As a 200 mm wafer leaves the cutting room of a dicing saw, this pipe blows the water off it and back into that room, to the left. With X from the machine's middle, Y from its front and Z from the floor, the wafer passes centred on Y 222 with its top near Z 911 and a sensor's lid at Z 912.6; a 6.35 mm water pipe already runs at X 24.7, Z 924 from Y 52 to 401.5, down to Z 790 and right to X 245, and can carry this one beside it. A stainless pin, 4 in diameter and 8 long, is silver-brazed into this pipe's front end and closes it. Air at 0.5 MPa comes from a push-in socket for 6.35 mm tube that opens downward at X 227, Y 401.5, with its seat at Z 849, the rear wall is taken up from X 28 to 133 above Z 829 by a microscope's openings, the whole machine may use 500 L/min, and 200 pipes are needed a year.

The jets must span the wafer, so the pipe crosses above it at Z 924, with 41 holes at a pitch of 5 over exactly 200. They lean 25° to the left of straight down and drive the water back where it came from.

Each hole is 0.4, together 5.15 mm². At 0.6 MPa absolute they pass about 0.8 × 11.8 × 5.15 × 6 = 290 L/min, which leaves 210 for the rest of the machine; this is to be tested. The bore of 4.15 has 13.5 mm², 2.6 times the holes' area, which helps the far jets to get their share.

It is 304 tube of 6.35, which fits the socket directly, bent three times at a radius of 16, then drilled. On its straight runs the route stays one diameter from the water pipe until it turns up to its socket, so the two touch there and can be welded together. Its low run at Z 796 passes beneath the microscope's openings.

The model, in OpenSCAD:

```openscad
// Air curtain pipe. Blows the wafer dry before it reaches the microscope.

$fn = 96;
eps = 0.01;

SHEET = 1.52;
WALL_Y = 417;
WALL_FACE = WALL_Y - SHEET;
PARTITION_X = 20;
CURTAIN_TUBE = [6.35, 4.15, 16];  // outside, bore and bend radius
CURTAIN_X = PARTITION_X + SHEET + CURTAIN_TUBE[0] / 2;
CURTAIN_FRONT = 52;
CURTAIN_ZS = [790, 924];
ELBOW_REACH = 14;
ELBOW_SOCKET = 7;
WALL_ELBOW = [227, WALL_FACE, 856];  // air

step = CURTAIN_TUBE[0];
back_y = WALL_ELBOW.y - ELBOW_REACH;
CURTAIN_PATH = [
    [CURTAIN_X + step, CURTAIN_FRONT, CURTAIN_ZS[1]],
    [CURTAIN_X + step, back_y, CURTAIN_ZS[1]],
    [CURTAIN_X + step, back_y, CURTAIN_ZS[0] + step],
    [WALL_ELBOW.x, back_y, CURTAIN_ZS[0] + step],
    [WALL_ELBOW.x, back_y, WALL_ELBOW.z - ELBOW_SOCKET]
];
CHUCK_Y = 222;
POROUS_D = 200;
CURTAIN_JET_PITCH = 5;
CURTAIN_JET_D = 0.4;
CURTAIN_JET_LEAN = 25;  // the jets lean toward the cutting room

function unit(v) = v / norm(v);

// Turns v by angle s, from direction a toward the perpendicular direction b.
function turn(v, a, b, s) =
    v + (v * a) * (a * (cos(s) - 1) + b * sin(s))
      + (v * b) * (b * (cos(s) - 1) - a * sin(s));

// Section frames [centre, u, v] through the square corners from i to the end.
function bends(points, radius, u, v, i = 1) =
    i == len(points) - 1 ? [[points[i], u, v]] :
    let (
        a = unit(points[i] - points[i - 1]),
        b = unit(points[i + 1] - points[i]),
        centre = points[i] + (b - a) * radius,
        steps = $fn / 4
    )
    concat(
        [for (j = [0 : steps]) let (s = 90 * j / steps)
            [centre + turn(-b * radius, a, b, s), turn(u, a, b, s), turn(v, a, b, s)]],
        bends(points, radius, turn(u, a, b, 90), turn(v, a, b, 90), i + 1)
    );

// The path sets off along +y; each end is lengthened by extra.
function bent_path(points, radius, extra = 0) =
    let (
        n = len(points),
        first = points[0] - extra * unit(points[1] - points[0]),
        last = points[n - 1] + extra * unit(points[n - 1] - points[n - 2]),
        ends = [for (i = [0 : n - 1]) i == 0 ? first : i == n - 1 ? last : points[i]]
    )
    concat([[first, [0, 0, 1], [1, 0, 0]]], bends(ends, radius, [0, 0, 1], [1, 0, 0]));

module rod(path, d) {
    n = $fn;
    m = len(path);
    polyhedron(
        points = [for (f = path) for (k = [0 : n - 1])
            f[0] + d / 2 * (f[1] * cos(360 * k / n) + f[2] * sin(360 * k / n))],
        faces = concat(
            [[for (k = [0 : n - 1]) k]],
            [for (j = [0 : m - 2]) for (k = [0 : n - 1])
                [j * n + k, (j + 1) * n + k, (j + 1) * n + (k + 1) % n]],
            [for (j = [0 : m - 2]) for (k = [0 : n - 1])
                [j * n + k, (j + 1) * n + (k + 1) % n, j * n + (k + 1) % n]],
            [[for (k = [n - 1 : -1 : 0]) (m - 1) * n + k]]
        ),
        convexity = 6
    );
}

module pipe(points, outer, inner, radius) {
    difference() {
        rod(bent_path(points, radius), outer);
        rod(bent_path(points, radius, eps), inner);
    }
}

module curtain_jets() {
    start = CURTAIN_PATH[0];
    for (y = [-POROUS_D / 2 : CURTAIN_JET_PITCH : POROUS_D / 2])
        translate([start.x, CHUCK_Y + y, start.z])
            rotate([0, 180 + CURTAIN_JET_LEAN, 0])
                cylinder(d = CURTAIN_JET_D, h = CURTAIN_TUBE[0]);
}

module curtain() {
    difference() {
        pipe(CURTAIN_PATH, CURTAIN_TUBE[0], CURTAIN_TUBE[1], CURTAIN_TUBE[2]);
        curtain_jets();
    }
}

curtain();
```
